Each face of a spirit level's ABS segment needs a cover that hides the ribs but leaves the vial in view, 800,000 a year. Measured from the centre of the segment's face, the recess for it is 70.4 × 42 mm, with straight top and bottom edges 52 mm long, corners cut to (±34.2, ±9) mm and bowed ends; four bosses on a 52 × 22 mm grid lie 1.8 mm down and have 3.1 mm holes, free for 9 mm, and a round tube of 26.5 mm bore, in which the vial is read, ends 4 mm down. A neighbouring segment folds to within 0.5 mm of the face, so nothing may stand proud, and the cover must stay on through a 1 m drop.

The cover is ABS, like the segment, so solvent cement bonds the two. It comes from a plain two-plate mould, as nothing in it is undercut.

The plate measures 69.5 × 41.7 mm, 0.15 mm clear of the recess at top and bottom and 0.45 mm at the ends. Being 1.8 mm thick, it sits on the bosses flush with the face.

A flat plate would leave a 2.2 mm slot above the tube, through which the ribs would show. So the middle is a dish, 47 × 32 mm and 2 mm deep, whose back stops 0.2 mm short of the tube. The wall behind it stays 1.8 mm thick and cools evenly. The 27 mm window clears the tube's mouth all round.

Four pegs, 2.8 mm across and 5 mm long, locate the cover and leave 0.3 mm in the holes for cement. Their tips are chamfered to find the holes.

The model, in FreeCAD:

```python
"""Window cover. The origin is the centre of the plate's underside, 1.8 mm below the segment's face; z points out of the face."""

import math

import FreeCAD as App
import Part
from FreeCAD import Vector

DRAFT = 0.6
COVER = (69.5, 41.7, 51.8, 34, 9)  # length, height, straight top, x and y of the shoulder
DISH = (47, 32, 31.5, 22.5, 7)  # as COVER
COVER_T, COVER_R, COVER_DRAFT, WINDOW_D = 1.8, 1, 2, 27
DISH_DEEP, DISH_R, DISH_SLOPE, DISH_BLEND = 2, 2.5, 30, 1
DISH_BACK = 1  # by which the dish is wider at the back
PEG_GRID = (52, 22)
PEG_D = 2.8
PEG_LONG = 5
LEAD_IN = 0.3


def narrowing(height, angle):
    return height * math.tan(math.radians(angle))


def cut_corners(length, height, top, x, y, radius, z=0, grow=0):
    """The outline of the cover and its dish: straight top and bottom, slanted corners, bowed ends."""
    # Bowed end, centred on the x axis
    sag = length / 2 - x
    bow_r = (y**2 + sag**2) / (2 * sag)
    bow_x = length / 2 - bow_r
    # Directions in which the slanted side and the end of the bow face
    slant = math.atan2(x - top / 2, height / 2 - y)
    reach = x * math.cos(slant) + y * math.sin(slant) - radius
    bow = slant - math.acos((reach - bow_x * math.cos(slant)) / (bow_r - radius))
    # Centres of the rounded corners
    shoulder_x = bow_x + (bow_r - radius) * math.cos(bow)
    shoulder_y = (bow_r - radius) * math.sin(bow)
    top_y = height / 2 - radius
    top_x = (reach - top_y * math.sin(slant)) / math.cos(slant)

    slant, bow = math.degrees(slant), math.degrees(bow)
    half = [  # centre x and y, radius, start and end angle
        (bow_x, 0, bow_r, -bow, bow),
        (shoulder_x, shoulder_y, radius, bow, slant),
        (top_x, top_y, radius, slant, 90),
        (-top_x, top_y, radius, 90, 180 - slant),
        (-shoulder_x, shoulder_y, radius, 180 - slant, 180 - bow),
    ]
    other_half = [(-cx, -cy, r, a + 180, b + 180) for cx, cy, r, a, b in half]
    arcs = [
        Part.makeCircle(r + grow, Vector(cx, cy, z), Vector(0, 0, 1), a, b)
        for cx, cy, r, a, b in half + other_half
    ]
    edges = []
    for arc, following in zip(arcs, arcs[1:] + arcs[:1]):
        edges.append(arc)
        start = arc.valueAt(arc.LastParameter)
        end = following.valueAt(following.FirstParameter)
        if start.distanceToPoint(end) > 1e-4:
            edges.append(Part.makeLine(start, end))
    return Part.Wire(edges)


def make_tapered(shape, radius, z, height, taper, grow=0):
    """A solid from the outline at z, narrowing towards z + height."""
    base = cut_corners(*shape, radius, z, grow)
    end = cut_corners(*shape, radius, z + height, grow - narrowing(abs(height), taper))
    return Part.makeLoft([base, end], True, True)


def make_blank_cover():
    cover = make_tapered(COVER, COVER_R, 0, COVER_T, COVER_DRAFT)
    # The dish, with an even wall behind it
    back = make_tapered(DISH, DISH_R, 0, -DISH_DEEP, DISH_SLOPE, DISH_BACK)
    dish = make_tapered(DISH, DISH_R, COVER_T, -DISH_DEEP, DISH_SLOPE)
    cover = cover.fuse(back).cut(dish).removeSplitter()
    face = max(cover.Faces, key=lambda f: f.CenterOfMass.z)
    rim = min(face.Wires, key=lambda w: w.Length)
    middle = Vector(0, 0, COVER_T - DISH_DEEP)
    floor = min(cover.Faces, key=lambda f: f.CenterOfMass.distanceToPoint(middle))
    cover = cover.makeFillet(DISH_BLEND, rim.Edges + floor.Edges)
    # Pegs
    peg = Part.makeCone(
        PEG_D / 2,
        PEG_D / 2 - narrowing(PEG_LONG, DRAFT),
        PEG_LONG,
        Vector(0, 0, 0),
        Vector(0, 0, -1),
    )
    tip = min(peg.Edges, key=lambda e: e.CenterOfMass.z)
    peg = peg.makeChamfer(LEAD_IN, [tip])
    pegs = [
        peg.translated(Vector(x * PEG_GRID[0] / 2, y * PEG_GRID[1] / 2, 0))
        for x in (-1, 1)
        for y in (-1, 1)
    ]
    return cover.multiFuse(pegs)


window = Part.makeCone(
    WINDOW_D / 2,
    WINDOW_D / 2 + narrowing(COVER_T, COVER_DRAFT),
    COVER_T,
    Vector(0, 0, -DISH_DEEP),
)

result = make_blank_cover().cut(window).removeSplitter()
Part.show(result)
```
